- Holds one end of a hydraulic cylinder on a levelling carrier; 900 a year for all ends.
- Two lugs, 12 mm thick and 36 mm apart, bored 30.2 mm.
- Between them, the cylinder's eye: 35 mm wide, with a bushed bore of 30.1 mm.
- A 6 mm plate is screwed to the outer face of one lug, to lock the pin. Its straight edge lies 10.4 mm from the pin's axis.
- Load: 115 kN across the pin, when the 70 mm cylinder's holding valve opens at 300 bar. The eye turns slowly on the pin.
- Greasy, wet and muddy. Fitters must be able to push it in and draw it out by hand from one side.

Bending decides the steel. With lug centres 48 mm apart and the load spread over the 35 mm eye, the moment is 57.5 kN × (24 − 8.75) mm = 877 Nm. On a 29.88 mm pin that is 335 MPa. S355 would be near its yield, so I use 42CrMo4. It is turned, induction hardened where it bears, ground and hard chromed against rust and wear.

The pin reaches 61 mm through the lugs, 1 mm more than their outer width. It stands 12 mm out on the locking side. There, a flat slot 6.8 mm wide takes the 6 mm plate. Its floor lies 10 mm from the axis and leaves 0.4 mm to the plate's edge. The plate stops the pin from sliding and from turning, so it needs no head or split pin.

The slot's corners are rounded to 0.5 mm. A 3 mm taper at the far end finds the lugs and the eye when they don't quite line up.

CAD program (CadQuery, mm):

```python
"""Cylinder pin."""

import cadquery as cq

FIT = 0.12
LUG_T = 12
EYE_PIN = 30
EYE_W = 35
EYE_LUG_X = (EYE_W + 1 + LUG_T) / 2
EYE_KEEPER_T = 6
EYE_KEEPER_BITE = 5

CYLINDER_PIN = (EYE_PIN, 2 * EYE_LUG_X + LUG_T + 1, EYE_KEEPER_T, EYE_KEEPER_BITE)
PIN_HEAD, KEEPER_PLAY, SLOT_R = 6, 0.4, 0.5  # beyond the keeper (the locking plate), on each side of the keeper, in the slot's corners


def slotted_pin(d, grip, keeper, bite):
    """z = 0 is the lug's outer face; the keeper's slot faces +x."""
    r, top = (d - FIT) / 2, keeper + PIN_HEAD
    pin = (
        cq.Workplane("XZ")
        .polyline([(0, -grip), (r - 1.5, -grip), (r, 3 - grip), (r, top - 1), (r - 1, top), (0, top)])
        .close()
        .revolve(360, (0, 0, 0), (0, 1, 0))
    )
    slot = (
        cq.Workplane("XY")
        .box(d / 2 + bite, 2 * d, keeper + 2 * KEEPER_PLAY, centered=(False, True, False))
        .edges("|Y")
        .fillet(SLOT_R)
        .translate((d / 2 - bite, 0, -KEEPER_PLAY))
    )
    return pin.cut(slot)


result = slotted_pin(*CYLINDER_PIN)
```
